A gearmotor on a wafer robot's lift carriage turns the arm by a toothed belt. Design the piece that hangs it from the carriage deck.

Datum: deck underside, and a point 86.4 mm from the column's axis; x runs away from the column.

- Deck: M4 threads at (±12, ±28.5), and an opening 44 mm wide through which the motor stands up. The deck ends at x = 17.6 mm.
- Gearbox: 42 mm square, output down. Its face has a 35 mm pilot 5.5 mm long, and M4 threads 8 mm deep on a 50 mm circle at 45°.
- The belt's middle runs 38.5 mm below the deck; the pinion's middle sits 17.5 mm below the gearbox's face.
- Belt tension must be adjustable by ±1.5 mm in x.
- Shaft pull: up to 780 N.
- A pulley of 52 mm radius turns round the column; the cover's inside radius is 122 mm, and the strip behind its seam stands in to x = 27.6 mm.
- 150 a year.

The belt's height settles the shape. The gearbox's face has to hang 38.5 - 17.5 = 21 mm below the deck, so the mount is a U: a 6 mm floor with two legs 21 mm high.

The legs stand 44 mm apart, 1 mm clear of the gearbox on each side. Each is 13 mm wide and 48 mm long. A leg that long matters because the belt pulls 38.5 mm below the deck: 780 N makes 30 N m there. That presses the legs' inner ends on the deck and pulls on the two outer screws, 36 mm away, with about 420 N each. The legs' outer 6.4 mm stand past the deck's edge and bear nothing.

Slots for M4 run through the full 27 mm, with 3 mm of travel for tensioning and 4.25 mm of metal on either side. In the floor, a 35 mm bore centres the gearbox. Its four screws are countersunk from below, so they don't stand out towards the pinion. The heads of the deck screws do stand 4 mm below the floor, but they pass outside the belt by more than 2 mm.

Milled from 6061-T6 plate, the piece needs no joint between floor and legs. Plan size is 48 x 70 mm.

CAD program (CadQuery, mm):

```python
"""T motor mount."""

import cadquery as cq

CLEAR = {2: 2.4, 2.5: 2.9, 3: 3.4, 4: 4.5, 5: 5.5, 6: 6.6}
SUNK_HEAD = 2.24  # ISO 10642: head diameter over thread diameter
LEAD_IN = 0.4
MOUNT_TRAVEL = 3
GEAR_W = 42
GEAR_PILOT = 35
GEAR_SCREWS_D = 50
MOUNT_SIZE, MOUNT_SCREWS, T_DROP = (48, 70, 6), (24, 57), 21


def motor_mount(drop):
    """The gearbox stands on z = 0, and the deck's underside lies at z = drop; the slots set the belt's tension."""
    length, width, thick = MOUNT_SIZE
    mount = (
        cq.Workplane("XY", origin=(0, 0, -thick))
        .rect(length, width)
        .extrude(thick + drop)
        .edges("|Z")
        .fillet(5)
        .faces(">Z")
        .workplane(origin=(0, 0, 0))
        .rarray(*MOUNT_SCREWS, 2, 2)
        .slot2D(MOUNT_TRAVEL + CLEAR[4], CLEAR[4])
        .cutThruAll()
    )
    gearbox = cq.Workplane("XY").box(length, GEAR_W + 2, drop, centered=(True, True, False))
    return (
        mount.cut(gearbox)
        .faces("<Z")
        .workplane(origin=(0, 0, 0))
        .hole(GEAR_PILOT)
        .edges("%CIRCLE")
        .edges(cq.selectors.RadiusNthSelector(-1))
        .edges(">Z")
        .chamfer(LEAD_IN)
        .faces("<Z")
        .workplane(origin=(0, 0, 0))
        .polarArray(GEAR_SCREWS_D / 2, 45, 360, 4)
        .cskHole(CLEAR[4], SUNK_HEAD * 4, 90)
    )


result = motor_mount(T_DROP)
```
